Inside a small steering servo, a gear shaft needs its lower bearing in an aluminium deck. With the deck's top face as zero and z up, the hole is 4.5 mm in diameter with a 0.3 mm chamfer, and a motor's flat face lies partly under it at −1.65. The shaft's hardened, ground journal is 2.98 mm and ends at −1.45 with a 0.2 mm chamfer; it presses sideways with 310 N at stall and about a third of that in normal work, at up to 343 rpm. A separate gear on the same shaft has its underside at 0.35, must not touch the deck, and turns at up to 4,260 rpm. Everything is greased, and 2,000 servos a year take one each.

With only about 1.4 mm of the journal in contact, stall gives 310 / (3 × 1.35) = about 77 MPa. That is too much for plastic and heavy even for bronze, but brief and slow. I choose phosphor bronze, turned and reamed.

The bush is 1.9 mm long overall and ends 0.05 mm above the motor, which is all the depth there is. Its body is 4.53 mm for a 0.03 mm press in the deck; the 3.0 mm bore is sized after pressing.

The motor's face cannot serve as a stop, so a 5.6 mm flange sets the depth on the deck. The flange is 0.3 mm thick and doubles as the thrust face of the gear above, with 0.05 mm of float. A 0.2 mm countersink at the flange leads the journal in.

CAD program (build123d, mm):

```python
"""Deck bush, drawn upside down: z = 0 is the flange's thrust face, 0.3 above the deck's top face, and z runs down into the deck.
The Z_ heights are places in the servo, counted up from its underside."""

from build123d import *

TOOTH_CHAMFER = 0.15
END_FLOAT, FACE_GAP = 0.05, 0.35  # the gear's underside above the flange, and above the deck
Z_FIRST = 25.6
BUSH_BORE = 3
BUSH_SEAT_D = 4.5
BUSH_PRESS = 0.03
BUSH_CHAMFER = 0.2
DECK_BUSH_L = 1.9
BUSH_FLANGE_D = 5.6
LEAD_IN = 0.2
SEAT_LEAD_IN = 0.3
Z_DECK = Z_FIRST - FACE_GAP
FROM_BASE = (Align.CENTER, Align.CENTER, Align.MIN)


def section(points):
    """Half of a round piece's section, from (radius, z) points."""
    with BuildSketch(Plane.XZ) as half:
        with BuildLine():
            Polyline(points, close=True)
        make_face()
    return half.sketch


def seat_mouth(diameter, size=SEAT_LEAD_IN):
    """The lead-in of a bore that goes up from z = 0."""
    with BuildPart() as mouth:
        Cone(diameter / 2 + size, diameter / 2, size, align=FROM_BASE)
    return mouth.part


Z_DECK_BUSH = Z_FIRST - END_FLOAT


def rim_profile(radius, height, edge=TOOTH_CHAMFER):
    return [(radius - edge, 0), (radius, edge), (radius, height - edge), (radius - edge, height)]


def blank(profile, bore=0.0):
    return section([(bore / 2, profile[0][1]), *profile, (bore / 2, profile[-1][1])])


BUSH_R, BUSH_FLANGE_T = (BUSH_SEAT_D + BUSH_PRESS) / 2, Z_DECK_BUSH - Z_DECK
DECK_BUSH_PROFILE = [(BUSH_FLANGE_D / 2, 0), (BUSH_FLANGE_D / 2, BUSH_FLANGE_T), (BUSH_R, BUSH_FLANGE_T),
                     *rim_profile(BUSH_R, DECK_BUSH_L, BUSH_CHAMFER)[2:]]

with BuildPart() as bush:
    revolve(blank(DECK_BUSH_PROFILE, BUSH_BORE), Axis.Z)
    add(seat_mouth(BUSH_BORE, LEAD_IN), mode=Mode.SUBTRACT)

result = bush.part
```
